Under the lid of a parts washer runs a hat-shaped stiffener of 1.21 mm steel, and this bracket hangs the upper pin of the lid's folding stay from it. The stiffener's flat crown is 55 mm wide from front to rear; the 5 mm pin lies 22 mm below the crown, under its centre line, pointing left to right, and a lever turns on it at the bracket's right side, with a corner on the crown's side that circles 18.5 mm from the pin's axis. We make 10,000 washers a year, and with the lid up the stay pushes on the pin nearly parallel to the lid, toward its front edge, with at most 53 N x 21 mm / 16.6 mm = 67 N.

The push runs toward the lid's front edge, so the plate that holds the pin stands in that direction too. At its foot the moment is 67 N x 22 mm = 1.5 N m. Across a 46 mm wide upright of 1.9 mm steel that is about 2 N/mm². Turned a quarter round, the same plate would bend over its thickness and see over 50 N/mm².

The part is a plain angle of DC01, stamped in a progressive die with one bend. Its 46 mm width stays on the flat of the 55 mm crown, and the 24 mm foot gives room for spot welds.

The foot lies on the lever's side, so the lever has to swing past it. With 1.9 mm of foot, 20.1 mm remain from the pin's axis, and the lever's end clears by at least 1.6 mm.

The upright ends 8 mm past the pin's centre, with 8 mm corners. The 5.3 mm hole is masked from the powder coat so that the pin still goes in.

The model, in OpenSCAD:

```openscad
// Stay bracket, drawn upside down: the crown's face is z = 0 and z runs down from it,
// x toward the lid's front edge and y to the left. The pin's axis runs along y, at x = 0 and z = LUG_H.

$fn = 96;

THICK = 1.9;
BEND_R = 2;
LUG_W = 46;
LUG_FOOT = 24;
LUG_H = 22;
EYE_R = 8;
PIN_HOLE = 5.3;

eps = 0.01;

// Points of the bend's quarter arc, from the foot up to the flange.
function bend_arc(r) =
    let (c = BEND_R + THICK, n = $fn / 4)
    [for (i = [0 : n]) [-c + r * sin(90 * i / n), c - r * cos(90 * i / n)]];

// Side profile of the bent sheet: x runs along the foot, y up the flange.
module bent(foot, height) {
    inner = bend_arc(BEND_R);
    polygon(concat(
        [[-foot, 0]],
        bend_arc(BEND_R + THICK),
        [[0, height], [-THICK, height]],
        [for (i = [len(inner) - 1 : -1 : 0]) inner[i]],
        [[-foot, THICK]]
    ));
}

// Waste outside a rounded corner that has its point at the origin.
module corner_waste(r) {
    difference() {
        translate([-eps, -eps]) square(r + eps);
        translate([r, r]) circle(r);
    }
}

// A stamped piece of one bend along x, with rounded corners.
module angle(width, foot, height, base_r, flange_r) {
    difference() {
        translate([-width / 2, 0, 0])
            rotate([90, 0, 90])
                linear_extrude(width) bent(foot, height);

        for (side = [0, 1]) mirror([side, 0, 0]) {
            translate([-width / 2, -foot, -eps])
                linear_extrude(THICK + 2 * eps) corner_waste(base_r);
            translate([-width / 2, eps, height])
                rotate([90, 0, 0])
                    linear_extrude(THICK + 2 * eps)
                        mirror([0, 1]) corner_waste(flange_r);
        }
    }
}

// Cutter for a round hole through one wall.
module punch(d, reach = 2 * THICK) {
    cylinder(d = d, h = 2 * reach, center = true);
}

difference() {
    angle(LUG_W, LUG_FOOT, LUG_H + EYE_R, EYE_R, EYE_R);
    translate([0, 0, LUG_H]) rotate([90, 0, 0]) punch(PIN_HOLE);
}
```
